Design the lower half of a robot's turret: it joins the turret to the main reducer and holds the first gear pair in grease. 400 a year.

Datum: the vertical axis and the reducer's output face, z up. The output has a 215 mm pilot, 9 high, and twelve M12 threads on a 170 circle. A fixed neck of 284 diameter ends at z = -10. The gear wheel, 215 over its tips, runs from z = 31 to 51 on a hollow shaft of 84. Its pinion, 60 over the tips, runs from 29 to 53, 132.5 mm from the axis at 221° (180° is ahead). The upper housing closes the case at z = 58; its screws follow yours. A 6 mm gauge pin, which sets the axis's zero, passes down through the case into a block on the base, whose top is at z = -10; it stands 10 mm behind the axis and 163 mm to the pinion's side.

A stop pin hangs 245 mm ahead of the axis. Its head, 50 diameter and 38 long, enters from below at z = 16. In an overrun it brings 30 kN sideways and 1.8 kN m at that mouth. The reducer's joint sees 3,920 N m of tilt and 2,940 of torque. Nothing may crack.

Shocks and a closed, odd-shaped chamber point to ductile iron, sand cast and drawn along the vertical axis, with its faces milled and the 215 mm recess bored.

The reducer's joint comes first. Tilt pulls the worst of the twelve screws with 4 × 3,920 / (12 × 0.17) ≈ 7.7 kN, well within an M12. The floor there is 25 mm thick. Heads sink 13 mm into it, so the wheel turns above them.

The chamber is milled as two joined circles, 6.5 mm clear of the wheel's tips and 7 of the pinion's. Round the wheel the cast hollow is already wider: it stands over 7 mm off the tips behind, and about 30 at each side. So the grease is kept near the teeth only in part, and its charge must allow for the space at the sides.

The pin's seat is a blind bore, 50 by 38 mm, in a boss at the front. The blow's couple and side force press its edge with about 230 MPa, which the iron bears, and some 17 mm of metal stands ahead of it, but only 13 in the boss at the mouth.

Away from the middle the underside rises to z = 20, and to about 21 at the edge. Pockets from above lighten the front and rear, each with drain holes that also serve to clamp the casting on the mill.

The model, in FreeCAD:

```python
"""Gear case. Here z runs up from the robot's foot; the brief's datum, the reducer's output face, is at z = 293 (CARRIER_TOP)."""

import math
import FreeCAD as App
import Part
from FreeCAD import Vector

DRAFT = 1  # degrees, on sand castings
STOCK = 3  # machining stock on castings
CAST_R = 4  # in the corners of cast pockets
LEAD_IN = 0.6  # chamfer on bores and spigots
PITCH = {3: 0.5, 4: 0.7, 5: 0.8, 6: 1, 8: 1.25, 10: 1.5, 12: 1.75, 16: 2}
CLEAR = {3: 3.4, 4: 4.5, 5: 5.5, 6: 6.6, 8: 9, 10: 11, 12: 13.5, 16: 17.5}
COUNTERBORE = {3: 6.5, 4: 8, 5: 10, 6: 11, 8: 15, 10: 18, 12: 20}
ZERO_PIN = 6
ORIGIN = Vector(0, 0, 0)
UP = Vector(0, 0, 1)
DOWN = Vector(0, 0, -1)


def at_level(points, level):
    return [Vector(u, v, level) for u, v in points]


def polar(radius, angle, centre=(0, 0)):
    return centre[0] + radius * math.cos(math.radians(angle)), centre[1] + radius * math.sin(math.radians(angle))


def ring(pcd, count, start=0, centre=(0, 0)):
    return [polar(pcd / 2, start + 360 * k / count, centre) for k in range(count)]


def corners(points):
    """An outline from its corners (u, v, radius), anticlockwise. Outlines are lists of circles (u, v, r) that a string runs round; r < 0 is a hollow."""
    circles = []
    for k, (u, v, r) in enumerate(points):
        here = Vector(u, v, 0)
        before = Vector(*points[k - 1][:2], 0)
        after = Vector(*points[(k + 1) % len(points)][:2], 0)
        come, go = (here - before).normalize(), (after - here).normalize()
        radius = r if come.cross(go).z > 0 else -r
        mitre = (UP.cross(come) + UP.cross(go)) * (1 / (1 + come.dot(go)))
        centre = here + mitre * radius
        circles.append((centre.x, centre.y, radius))
    return circles


def oblong(u0, u1, v0, v1, r):
    return corners([(u0, v0, r), (u1, v0, r), (u1, v1, r), (u0, v1, r)])


def shrunk(circles, by):
    return [(u, v, r - by) for u, v, r in circles]


def string(circles):
    """The arcs (start, middle, end) of an outline; straight lines join them."""
    headings = []
    for (u0, v0, r0), (u1, v1, r1) in zip(circles, circles[1:] + circles[:1]):
        headings.append(math.degrees(math.atan2(v1 - v0, u1 - u0) + math.asin((r0 - r1) / math.hypot(u1 - u0, v1 - v0))))
    arcs = []
    for k, (u, v, r) in enumerate(circles):
        sweep = (headings[k] - headings[k - 1]) % 360 - 360 * (r < 0)
        arcs.append([polar(r, headings[k - 1] - 90 + sweep * part, (u, v)) for part in (0, 0.5, 1)])
    return arcs


def wire(circles, level):
    arcs, edges = [at_level(arc, level) for arc in string(circles)], []
    for arc, following in zip(arcs, arcs[1:] + arcs[:1]):
        edges += [Part.Arc(*arc).toShape(), Part.LineSegment(arc[2], following[0]).toShape()]
    return Part.Wire(edges)


def prism(circles, start, end, draft=0):
    """The outline drawn out from one level to another; with draft it narrows on the way."""
    if not draft:
        return Part.Face(wire(circles, start)).extrude(UP * (end - start))
    narrowed = shrunk(circles, abs(end - start) * math.tan(math.radians(draft)))
    return Part.makeLoft([wire(circles, start), wire(narrowed, end)], True, True)


def dished(circles, start, end, draft=0, radius=CAST_R):
    """A cast pocket: a prism that is rounded where it ends."""
    solid = prism(circles, start, end, draft)
    return solid.makeFillet(radius, [e for e in solid.Edges if abs(e.CenterOfMass.z - end) < 0.001])


def parted(circles, low, parting, high, draft=DRAFT):
    """A prism that is widest at the mould's parting."""
    lean = math.tan(math.radians(draft))
    return Part.makeLoft([wire(shrunk(circles, abs(level - parting) * lean), level) for level in (low, parting, high)], True, True)


def turned(profile, at=ORIGIN, way=UP):
    """A turned piece from its section's points (diameter, z), with its z along way."""
    points = [at + Vector(d / 2, 0, 0) + way * z for d, z in profile]
    return Part.Face(Part.makePolygon(points + points[:1])).revolve(at, UP, 360)


def bore(way, at, steps, fits=()):
    """A stepped bore (diameter, depth), widest first, from a face that looks along way. The diameters in fits are H7 and have a lead-in."""
    profile, level = [(0, 0)], 0
    for d, depth in steps:
        profile += [(d + 2 * LEAD_IN, -level), (d, -level - LEAD_IN)] if d in fits else [(d, -level)]
        profile.append((d, -depth))
        level = depth
    return [turned(profile + [(0, -level)], at, way)]


def holes(way, spots, d, depth, head=None, pitch=0):
    """Drilled, tapped or reamed holes from a face that looks along way; head is a counterbore (diameter, depth)."""
    profile = [(0, 0)]
    if head:
        profile += [(head[0], 0), (head[0], -head[1]), (d, -head[1])]
    else:
        profile.append((d, 0))
    profile.append((d, -depth))
    drilled = depth + 2.5 * pitch
    if pitch:
        profile += [(d - pitch, -depth), (d - pitch, -drilled)]
    profile.append((0, -drilled))
    return [turned(profile, spot, way) for spot in spots]


def tapped(way, spots, size, depth):
    return holes(way, spots, size, depth, pitch=PITCH[size])


def clearance(way, spots, size, depth, sunk=0):
    return holes(way, spots, CLEAR[size], depth, (COUNTERBORE[size], sunk) if sunk else None)


def reamed(way, spots, d, depth):
    return holes(way, spots, d, depth)


CARRIER_D, CARRIER_TOP, CARRIER_PCD, CARRIER_SCREWS = 215, 293, 170, 12
SPIGOT = 3  # depth of the recesses that centre reducers and flanges
MODULE_1, PINION_1_TEETH, WHEEL_1_TEETH = 2.5, 22, 84
ZERO_1 = (10, -163)
STOP_1_R = 245
STOP_1_SEAT = 347
STOP_1_HEAD, STOP_1_SUNK, STOP_1_KEEPER = 50, 38, 34  # its head slides into the seat, and a washer on a screw this far aside keeps it there
CASE_UNDER = 290
CASE_RIM = 315
CHAMBER_FLOOR = 318
SEAM = 351
TURRET_PLAN = [(0, -6, 169), (13, 0, 169), (0, 6, 169), (-195, 85, 88), (-200, 0, 88), (-195, -85, 88)]
MOTOR_1_ANGLE = 221
MOTOR_1_AT = polar(MODULE_1 * (PINION_1_TEETH + WHEEL_1_TEETH) / 2, MOTOR_1_ANGLE)
TURRET_SCREWS = [(-200, 146), (-76, 150), *[polar(158, a) for a in (92, 58, -42, -78)], (-264, -50)]  # for the upper housing, in the order of drilling
TURRET_PAD_SCREW, TURRET_DOWELS = (-212, -118), [polar(158, -60), (-150, 150)]
STOP_1_MOUTH = STOP_1_SEAT - STOP_1_SUNK
CHAMBER = [(0, 0, MODULE_1 * WHEEL_1_TEETH / 2 + 9), (*MOTOR_1_AT, 37)]


def gear_case_blank():
    """The turret's lower half, which holds the centre wheel of axis 1 in its grease. Drawn along z."""
    case = parted(TURRET_PLAN, CASE_UNDER, CASE_RIM + 1, SEAM + STOCK)
    case = case.cut(turned([(2 * 146, CASE_UNDER - 2 * STOCK), (700, CASE_UNDER - 2 * STOCK), (700, CASE_RIM), (2 * 188, CASE_RIM - 2), (2 * 146, CASE_UNDER)]))
    boss = prism([(-STOP_1_R, 0, STOP_1_HEAD / 2 + 13), (STOP_1_KEEPER - STOP_1_R, 0, 18)], CASE_RIM + 1, STOP_1_MOUTH - STOCK, 3 * DRAFT)  # the stop pin's boss
    case = case.fuse(boss).removeSplitter()
    case = case.cut(dished([(0, -22, 116), (0, 22, 116), (*MOTOR_1_AT, CHAMBER[1][2] - STOCK)], SEAM + 2 * STOCK, CHAMBER_FLOOR + STOCK, 2 * DRAFT))
    front = corners([(-246, -92, 24), (-168, -92, 12), (-136, -20, 30), (-136, 30, 30), (-96, 128, 16), (-262, 128, 50), (-268, 40, 14), (-196, 40, 30), (-196, -40, 30), (-246, -40, 12)])
    rear = corners([(127, -80, 8), (150, -80, 8), (174, 0, 90), (148, 90, 8), (127, 90, 8)])
    return case.cut([dished(hollow, SEAM + 2 * STOCK, CHAMBER_FLOOR + 6, 3 * DRAFT) for hollow in (front, rear)])  # lightening


GEAR_CASE_SCREWS = clearance(UP, at_level(ring(CARRIER_PCD, CARRIER_SCREWS), CHAMBER_FLOOR), 12, CHAMBER_FLOOR - CARRIER_TOP, 13)
GEAR_CASE_DRAINS = clearance(UP, at_level([(-225, -70), (-235, 95), (-140, 108), (138, -58), (138, 66)], CHAMBER_FLOOR + 6), 6, CHAMBER_FLOOR + 6 - CASE_UNDER)  # it is clamped through them on the mill
GEAR_CASE_CUTS = [
    GEAR_CASE_DRAINS,
    bore(DOWN, Vector(0, 0, CASE_UNDER), [(CARRIER_D, SPIGOT), (92, 34)], [CARRIER_D]),
    [prism(oblong(-STOP_1_R - 52, -STOP_1_R + 60, -52, 52, 11), STOP_1_MOUTH - STOCK - 1, STOP_1_MOUTH)],
    bore(DOWN, Vector(-STOP_1_R, 0, STOP_1_MOUTH), [(STOP_1_HEAD, STOP_1_SUNK)], [STOP_1_HEAD]),
    tapped(DOWN, [Vector(STOP_1_KEEPER - STOP_1_R, 0, STOP_1_MOUTH)], 8, 20),
    [Part.makeCylinder(330, 2 * STOCK, Vector(0, 0, SEAM))],
    [prism(CHAMBER, CHAMBER_FLOOR, SEAM)],
    GEAR_CASE_SCREWS,
    tapped(UP, at_level(TURRET_SCREWS + [TURRET_PAD_SCREW], SEAM), 12, 22),
    reamed(UP, at_level(TURRET_DOWELS, SEAM), 10, 16),
    reamed(UP, at_level([ZERO_1], SEAM), ZERO_PIN, 54),
]

case = gear_case_blank()
for tools in GEAR_CASE_CUTS:
    case = case.cut(tools)

result = case.removeSplitter()
Part.show(result)
```
